Rear half of a clamp that grips the upright leg of a roof hook and anchors it to a channel. x runs up the roof from the channel's outer face, z from the rafter, y from the middle.

- Leg: 30 mm wide. Its back has a hollow 3.5 mm deep with a floor 11 mm wide at x = 24. A slot 8.5 mm wide for the screw runs along the floor; the flanks reach 60 degrees and round into the back with a radius of 6.5 mm.
- Screw: M8, axis z = 29, from uphill; its end reaches x = 15.6. Pull 8 kN.
- Channel's low lip, on the uphill side: 3 mm thick, rising 20 degrees toward the leg, top edge at x = 62.8, z = 21.9. It must hold this part down against 0.85 kN of lift. Wall behind it at x = 72.
- End stops on that lip, 116 mm apart, must allow 76 mm of travel.
- Channel's toothed lip: tips at x = 14.9, z 33 to 36; when the clamp is released to slide, they spring 0.8 mm uphill to x = 15.7; must not catch.
- Front half of the clamp: cheeks at y = ±16 to ±20, above z = 28, behind x = 31; moves 3.75 mm uphill.
- Wood screw heads up to z = 6.5.
- Outdoors; 100,000 yearly.

A web behind the leg and two wings reaching the lip make a U, pressed from 4 mm stainless 304. It is 40 mm wide, since 116 − 76 = 40.

The web's bead is 3.8 mm high, in a hollow 3.5 mm deep. It therefore bears inside the hollow near the screw, on the flanks beside the slot, and the web's flat shoulders stay 0.3 mm off the leg. At the leg's edges the bends leave only 0.03 mm, which tolerances use up, so the leg's rear edges need a 0.5 mm chamfer; that makes it 0.2 mm. Four millimetres is short for an M8 thread, so a boss is extruded 1.7 mm from the back, making 5.7 mm or 4.6 pitches.

Each wing ends in a notch tilted 20 degrees, with 0.1 mm of play round the lip. A toe reaches 6 mm under the lip and takes the lift; a nose laps about 2 mm over it. Below the cheeks the wings are cut down to z = 27.8. Uphill of them they rise to about z = 36 for depth, then slope to the nose.

The web's back is at x = 16.2, which clears the teeth by 1.3 mm when locked and by 0.5 mm when released to slide. The lower edge at z = 10 passes over the screw heads.

CAD program (CadQuery, mm):

```python
"""Brace."""

from math import acos, cos, radians, sin, tan
import cadquery as cq

THREAD = 8
BASE_W = 75
BASE_H = 36
BASE_T = 3
LOW_H = 17.5
LIP_L = 13
LIP_ANGLE = 20
STRIP_T = 6
LEG_X = 30
LEG_BEAD_H = 3.5
LOWER_SCREW_Z = 29
CLAMP_W, CLAMP_T, CLAMP_R, CLAMP_BEAD_R, CORNER_R = 40, 4, 2, 1, 3
SHOULDER_GAP = 0.3  # the web bears in the leg's hollow, close to the screw, and its flat shoulders stay this far off the leg
BRACE_Z, NOTCH_X, NOTCH_Z, PEAK_Z, NOSE_X, NOSE_R = 10, 37.5, 27.8, 37.5, 65, 1.5
BRACE_FLAT = 6.6  # the web's bead wedges between the flanks of the leg's hollow
TOE_X, LIP_PLAY = 69, 0.1  # when locked, the lip's slanted edge bears in the notch and presses the toe up under it
BOSS_D, BOSS_H, BOSS_DRAFT = 11, 1.7, 10  # extruded from the back of the web, so that the thread outlasts the screw
TONGUE_W, NECK_W, TONGUE_TOP, TONGUE_R = 31, 28, 37, 1.5  # the tongue's edges reach into the bends, and so glide over the teeth
BRACE_X = LEG_X - STRIP_T
BRACE_BEAD_H = LEG_BEAD_H + SHOULDER_GAP
BRACE_BACK = BRACE_X - BRACE_BEAD_H - CLAMP_T
LIP = cq.Location((BASE_W, LOW_H, 0), (0, 0, 1), -LIP_ANGLE) * cq.Location((-LIP_L, 0, 0))  # upper edge of the low lip, in X and Z
WEB_W = CLAMP_W - 2 * (CLAMP_T + CLAMP_R)


def rounded_outline(corners):
    """A face through corners (u, v, radius)."""
    points = [corner[:2] for corner in corners]
    outline = cq.Sketch().polygon(points + points[:1])
    for u, v, radius in corners:
        if radius:
            outline = outline.reset().vertices(cq.selectors.NearestToPointSelector((u, v, 0))).fillet(radius)
    return outline.reset()


def wing_corners():
    """A wing's outline as (x, z, radius): toe under the low lip, nose over it, slope, notch for the cheeks of the clamp's front half."""
    over, under = ((LIP * cq.Location((-LIP_PLAY, v, 0))).toTuple()[0] for v in (LIP_PLAY, -BASE_T - LIP_PLAY))
    fall = tan(radians(LIP_ANGLE))
    return [(TOE_X, BRACE_Z, NOSE_R), (TOE_X, under[1] - (TOE_X - under[0]) * fall, NOSE_R), (under[0], under[1], 0),
            (over[0], over[1], 0), (NOSE_X, over[1] - (NOSE_X - over[0]) * fall, 0), (NOSE_X, PEAK_Z - (NOSE_X - NOTCH_X) * fall, NOSE_R),
            (NOTCH_X, PEAK_Z, CORNER_R), (NOTCH_X, NOTCH_Z, 0)]


def brace_form():
    """The untrimmed sheet."""
    span = CLAMP_T + 2 * CLAMP_BEAD_R
    turn = acos(1 - BRACE_BEAD_H / span)
    bead_x, bead_y = BRACE_X - CLAMP_T - CLAMP_BEAD_R, BRACE_FLAT / 2  # centre of the crown's bends
    bead_end = bead_y + span * sin(turn)
    outer_r = CLAMP_BEAD_R + CLAMP_T
    front = BRACE_BACK + CLAMP_T
    half = (
        cq.Workplane("XY", origin=(0, 0, BRACE_Z))
        .moveTo(BRACE_X, 0)
        .lineTo(BRACE_X, bead_y)
        .tangentArcPoint((bead_x + outer_r * cos(turn), bead_y + outer_r * sin(turn)), relative=False)
        .tangentArcPoint((front, bead_end), relative=False)
        .lineTo(front, WEB_W / 2)
        .tangentArcPoint((front + CLAMP_R, CLAMP_W / 2 - CLAMP_T), relative=False)
        .lineTo(TOE_X, CLAMP_W / 2 - CLAMP_T)
        .lineTo(TOE_X, CLAMP_W / 2)
        .lineTo(front + CLAMP_R, CLAMP_W / 2)
        .tangentArcPoint((BRACE_BACK, WEB_W / 2), relative=False)
        .lineTo(BRACE_BACK, bead_end)
        .tangentArcPoint((bead_x + CLAMP_BEAD_R * cos(turn), bead_y + CLAMP_BEAD_R * sin(turn)), relative=False)
        .tangentArcPoint((BRACE_X - CLAMP_T, bead_y), relative=False)
        .lineTo(BRACE_X - CLAMP_T, 0)
        .close()
        .extrude(TONGUE_TOP - BRACE_Z)
    )
    boss = (
        cq.Workplane("ZY", origin=(BRACE_X - CLAMP_T, 0, LOWER_SCREW_Z))
        .circle(BOSS_D / 2)
        .extrude(BOSS_H, taper=BOSS_DRAFT)
    )
    return half.mirror("XZ", union=True).union(boss)


wing = rounded_outline([(BRACE_BACK, BRACE_Z, 0), *wing_corners(), (BRACE_BACK, NOTCH_Z, 0)])
tongue = [(CLAMP_W, BRACE_Z, 0), (CLAMP_W, NOTCH_Z, 0), (NECK_W / 2, NOTCH_Z, TONGUE_R),
          (TONGUE_W / 2, BASE_H - BASE_T, CORNER_R), (TONGUE_W / 2, TONGUE_TOP, TONGUE_R)]
web = rounded_outline(tongue + [(-y, z, radius) for y, z, radius in reversed(tongue)])

result = (
    cq.Workplane("XZ")
    .placeSketch(wing)
    .extrude(CLAMP_W, both=True)
    .union(cq.Workplane("YZ").placeSketch(web).extrude(LEG_X, both=True))  # the tapped web behind the leg
    .intersect(brace_form())
    .cut(cq.Workplane("YZ", origin=(0, 0, LOWER_SCREW_Z)).circle(THREAD / 2).extrude(LEG_X))
)
```
